Owners will turn this knob by hand, often with wet fingers, to clamp the bowl holder of a dog feeder. It has to pass 1.5 N m to an M8 x 35 hexagon screw to ISO 4017 (head 13 mm across flats, 5.3 mm high) and stay on it for good.

When clamped, the screw's tip rests on the post, and the outer face of its nut is 10 mm in front of the tip. The knob must never reach the nut. At the lowest setting a crossbar lies 49 mm below the screw's axis, and fingers still need about 20 mm there. Another knob's edge is 34 mm above the axis. Our presses mould nothing wider than 100 mm. We need 30,000 a year.

At 47 mm across, 1.5 N m takes 64 N at the rim, or 32 N from each of two opposed fingers. That leaves 25.5 mm above the crossbar. Seventy-two small ribs give wet fingers a hold.

The knob is phenolic, injection moulded round the screw. It does not soften and creeps little, and the hexagon head drives it without pin or glue. There is 3 mm of material over the head, and the 21 mm hub leaves 3 mm outside its corners.

The hub runs 16 mm down the shank, so 19 mm of screw stays free. The post and nut need 10 mm of it, and the hub stops 9 mm short of the nut.

Behind the rim the wheel is cored 7.5 mm deep, to keep its rim and face 3 to 4 mm thick. Ribs and walls have 1 degree of draft along the pull. The face is dished by 1.5 mm.

CAD program (CadQuery, mm):

```python
"""Height knob."""

from math import atan, cos, radians, sin, tan
import cadquery as cq

M8, M6 = (8, 1.25), (6, 1)
HEX_SCREW = {M8: (35, 13, 5.3), M6: (25, 10, 4)}  # ISO 4017: length, across flats, head height
SCREW_CHAMFER = 0.6
HEIGHT_KNOB = dict(thread=M8, diameter=47, grip=12, edge=2, dish=1.5, ribs=72, hub=21, neck=16)
KNOB_WALL, RIB_R, DRAFT = 3, 0.6, 1


def make_hex_screw(thread):  # the head is drawn without its chamfers
    length, flats, head = HEX_SCREW[thread]
    shank = cq.Workplane("XY").circle(thread[0] / 2).extrude(-length)
    shank = shank.edges("<Z").chamfer(SCREW_CHAMFER)
    return shank.union(cq.Workplane("XY").polygon(6, flats / cos(radians(30))).extrude(head))


def knob_face(thread, dish):
    """Height of the rim of a knob's face above the underside of its screw's head."""
    return HEX_SCREW[thread][2] + KNOB_WALL + dish


def knob(thread, diameter, grip, edge, dish, ribs, hub, neck):
    """A ribbed wheel with a dished face, moulded round the head of an ISO 4017 screw."""
    face, root, lean = knob_face(thread, dish), diameter / 2 - RIB_R, tan(radians(DRAFT))
    back, corner = face - grip, (root - grip * lean, face)

    # the dish is level at the axis
    half = atan(dish / corner[0])
    dish_r = corner[0] / sin(2 * half)
    middle = (dish_r * sin(half), face - dish + dish_r * (1 - cos(half)))
    section = (
        cq.Sketch()
        .segment((0, face - dish), (0, back))
        .segment((0, back), (root, back))
        .segment((root, back), corner)
        .arc(corner, middle, (0, face - dish))
        .assemble()
        .vertices(">Y")
        .fillet(edge)
        .reset()
    )
    wheel = cq.Workplane("XZ").placeSketch(section).revolve()

    rib = cq.Solid.makeCone(RIB_R, RIB_R - grip * lean, grip - edge).moved(
        cq.Location((0, 0, back), (0, 1, 0), -DRAFT) * cq.Location((0, 0, 0), (0, 0, 1), 180)
    )
    wheel = wheel.union(
        cq.Workplane("XY")
        .polarArray(root, 0, 360, ribs)
        .eachpoint(lambda loc: rib.moved(loc), useLocalCoordinates=True)
    )

    wheel = wheel.union(  # hub
        cq.Workplane("XY", origin=(0, 0, back))
        .workplane(invert=True)
        .circle(hub / 2)
        .extrude(neck + back, taper=DRAFT)
    )

    if root - hub / 2 > 2 * KNOB_WALL:  # a large wheel is cored from behind
        depth = grip - dish - KNOB_WALL
        inner, outer = hub / 2, root - KNOB_WALL
        pocket = (
            cq.Workplane("XZ")
            .polyline(
                [
                    (inner, back),
                    (outer, back),
                    (outer - depth * lean, back + depth),
                    (inner + depth * lean, back + depth),
                ]
            )
            .close()
            .revolve()
            .edges(">Z")
            .fillet(KNOB_WALL / 2)
        )
        wheel = wheel.cut(pocket)

    return wheel.cut(make_hex_screw(thread))


result = knob(**HEIGHT_KNOB)
```
